A small gear motor turns a crank that pulls in a robot's mop arm. The motor's own bush is too weak for the side load. This part holds the motor down and guides the crank. Heights are from the motor's face.
- Motor: 12 x 10, standing in a socket, with a centring boss 4 across and 0.7 high.
- Two chassis posts, 10 each side of the shaft, tops level with the motor's face, with pilot holes for 2.6 screws.
- Crank: a sintered steel hub, 7.6 across, from 2.1 to 6.5; above it the crank's arm sweeps through 263 degrees.
- A small sensor sits on each post's screw, its base at 2.
- Side load: 15 N on the crank's pin, about 14 up, or 20 with the mop lifted.
- Greased; a swing takes about a second. 50,000 a year.

Holding and guiding fit in one piece if it is its own bearing, so it is moulded in acetal, which runs well on steel. At 15 N the mean pressure on the hub is 15 / (7.6 x 3.7) = 0.5 MPa; the load acts well above the collar, so its edges see several times that, and the motor's shaft still shares the tilt.

A 2 mm plate with two ears spans the motor and is screwed to the posts, which clamps the motor in its socket. A 4.04 hole fits over the motor's boss, so bearing and shaft share one centre.

Round it rises a collar, 11.4 across, with a bore of 7.65. That gives the hub 0.05 of play, or 0.025 a side. A plain moulded fit with 0.075 a side would be too much: the shaft has about 0.04 of play in the motor's bush, which is 8.7 long, so at the collar's mouth the hub moves only 0.02 + 5.1 x 0.04 / 8.7 = 0.04 aside, and a new bush would bear the whole load until it had worn. Both the bore and the hole over the boss are moulded smaller and opened with one stepped reamer, as a moulded hole of this size can scatter by 0.05 either way, which is all the play that there is. With 0.025 a side and the centres at most 0.02 apart, the hub still turns freely, and the collar bears almost from the start. The bore goes down to 1.3, below the hub's end, so the hub never bottoms. The collar stops at 6.2, which leaves 0.3 under the crank's arm. The ears are flat on top and carry the sensors at 2.

CAD program (build123d, mm):

```python
"""Swing bracket. Holds the swing motor down, is centred on its boss, and is the crank's bearing."""

import math
from build123d import *

DRAFT = 0.6  # degrees, on moulded faces over 3 high
THIN = 2
CLEAR = 2.9
SIDES = (-1, 1)  # left, right


def polar(r, angle, about=(0, 0)):
    return about[0] + r * math.cos(math.radians(angle)), about[1] + r * math.sin(math.radians(angle))


def bearing_to(a, b):
    return math.degrees(math.atan2(b[1] - a[1], b[0] - a[0]))


SWING_Z = 45.5
CRANK_HUB_R = 3.8
CRANK_Z = (47.6, 52, 56.2, 67)
STRAP_SPAN = 20


def disc(r, *places):
    with BuildSketch() as sketch:
        with Locations(*(places or [(0, 0)])):
            Circle(r)
    return sketch.sketch


def outline(points, r=0, inset=0):
    """A polygon with corners of radius r, drawn in by inset."""
    if sum(a[0] * b[1] - a[1] * b[0] for a, b in zip(points, [*points[1:], points[0]])) < 0:
        points = points[::-1]
    with BuildSketch() as sketch:
        Polygon(*points, align=None)
        if inset:
            offset(amount=-inset, kind=Kind.INTERSECTION)
        if r:
            fillet(sketch.vertices(), r)
    return sketch.sketch


def belt(*circles, inset=0):
    """The outline stretched round circles (centre, radius), taken anticlockwise."""
    circles = [(centre, r - inset) for centre, r in circles]
    pairs = list(zip(circles, circles[1:] + circles[:1]))
    normals = [bearing_to(a, b) - math.degrees(math.acos((ra - rb) / math.dist(a, b))) for (a, ra), (b, rb) in pairs]
    with BuildSketch() as sketch:
        with BuildLine():
            for k, ((a, ra), (b, rb)) in enumerate(pairs):
                ThreePointArc(*(polar(ra, normals[k - 1] + (normals[k] - normals[k - 1]) % 360 * f, a) for f in (0, 0.5, 1)))
                Line(polar(ra, normals[k], a), polar(rb, normals[k], b))
        make_face()
    return sketch.sketch


def drafted(sketch, z0, z1, draft=None):
    """The sketch at z0, drawn to z1 and narrowing on the way."""
    draft = DRAFT * (abs(z1 - z0) > 3.01) if draft is None else draft
    solids = [Solid.extrude(Pos(0, 0, z0) * face, (0, 0, z1 - z0)) for face in sketch.faces()]
    sides = lambda solid: [face for face in solid.faces() if abs(face.normal_at().Z) < 0.5]
    return Compound([solid.draft(sides(solid), Plane((0, 0, z0), z_dir=(0, 0, z1 - z0)), draft) if draft else solid for solid in solids])


def pad(sketch, z0, z1, draft=None, mode=Mode.ADD):
    add(drafted(sketch, z0, z1, draft).solids(), mode=mode)


def pocket(sketch, z0, z1, draft=None):
    pad(sketch, z0, z1, draft, Mode.SUBTRACT)


def bore(d, z0, z1, *places):
    pocket(disc(d / 2, *places), z0, z1, 0)


def turned(points, rounds=()):
    """A profile of (radius, z) revolved about z; rounds: (corner, radius)."""
    with BuildPart() as part:
        with BuildSketch(Plane.XZ) as profile:
            add(outline(points))
            for corner, r in rounds:
                fillet(profile.vertices().sort_by_distance((*corner, 0))[0], r)
        revolve(axis=Axis.Z)
    return part.part


def seat(d, mouth, floor, *places, lead=0.4):
    """A parallel hole with a lead-in chamfer."""
    profile = [(0, mouth), (d / 2 + lead, mouth), (d / 2, mouth + math.copysign(lead, floor - mouth)), (d / 2, floor), (0, floor)]
    add([at(place) * turned(profile) for place in places or [(0, 0)]], mode=Mode.SUBTRACT)


def at(point, z=0, turn=0):
    return Location((*point, z), (0, 0, turn))


def spot(place, point=(0, 0, 0)):
    return tuple((place * Pos(*point)).position)


def strap_screws(place):
    return [spot(place, (side * STRAP_SPAN / 2, 0, 0))[:2] for side in SIDES]


top, screws = CRANK_Z[1] - SWING_Z - 0.3, strap_screws(Pos())
with BuildPart() as part:
    pad(belt(((0, 0), 6.5), (screws[1], 3.4), ((0, 0), 6.5), (screws[0], 3.4)), 0, THIN)
    pad(disc(CRANK_HUB_R + 1.9), THIN, top)
    # Bearing and centring hole are moulded smaller, and opened with one stepped reamer
    seat(2 * CRANK_HUB_R + 0.05, top, 1.3)
    bore(4.04, 0, THIN)
    bore(CLEAR, 0, THIN, *screws)

result = part.part
```
